Square steel tubes serve as vacuum vessels on a sheet lifter, and their walls, 5 mm thick on one tube and 4 mm on the other, are too thin for the G1/4 fittings that they must carry. Design the port that goes into a 20 mm hole in such a wall. It takes a stud 8 mm long, and the fitting's hexagon, up to 24 mm across flats, must sit flat on the tube's outer face. The joint has to stay airtight at -86 kPa while hoses are tugged. 2,200 are needed a year.

A G1/4 thread has a pitch of 1.337 mm, so a 4 mm wall would hold three turns. This boss is 10 mm long and gives seven, with room for the whole 8 mm stud. It is turned from S235 bar, which welds to the tube without trouble. At 19.9 mm it drops into the 20 mm hole and leaves 3.4 mm of metal round the thread.

Its outer end lies flush with the tube, so the extra length stands inside. A 2 mm chamfer round that end makes the groove for an airtight weld, which can be dressed flat for the fitting's hexagon. A square edge would leave the bead standing proud. Welding heat would distort a finished thread, so the boss goes in with a pilot hole and is drilled and tapped afterwards.

CAD program (build123d, mm):

```python
"""Port boss."""

from collections import namedtuple
from build123d import *

RIGHT = (1, 0, 0)
FAR = (0, 1, 0)
UP = (0, 0, 1)
DOWN = (0, 0, -1)
ON_BASE = (Align.CENTER, Align.CENTER, Align.MIN)
Drilled = namedtuple("Drilled", "at along d depth finish", defaults=[None])  # finish: "tap", "ream" or a plain hole
PORT = 13.16
BOSS_D, BOSS_L, BOSS_PLAY, BOSS_WELD = 20, 10, 0.1, 2  # a port in a tube's wall is a boss, its chamfer filled with weld and dressed flush
BOSS_THREAD = Drilled((0, 0, 0), DOWN, PORT, BOSS_L, "tap")


def at(point, z=UP, x=None):
    """A place whose z points along z; x is the product's X unless that is taken."""
    return Location(Plane(point, x_dir=x or (FAR if abs(z[0]) == 1 else RIGHT), z_dir=z))


def post(points, way, d, height, mode=Mode.ADD):
    with Locations(*[at(p, way) for p in points]):
        Cylinder(d / 2, height, align=ON_BASE, mode=mode)


def bore(points, way, d, depth):
    post(points, way, d, depth, Mode.SUBTRACT)


def drill(holes):
    for hole in holes:
        bore([hole.at], hole.along, hole.d, hole.depth)


with BuildPart() as part:
    post([(0, 0, 0)], DOWN, BOSS_D - BOSS_PLAY, BOSS_L)
    chamfer(part.edges().sort_by(Axis.Z)[-1], BOSS_WELD)
    drill([BOSS_THREAD])

result = part.part
```
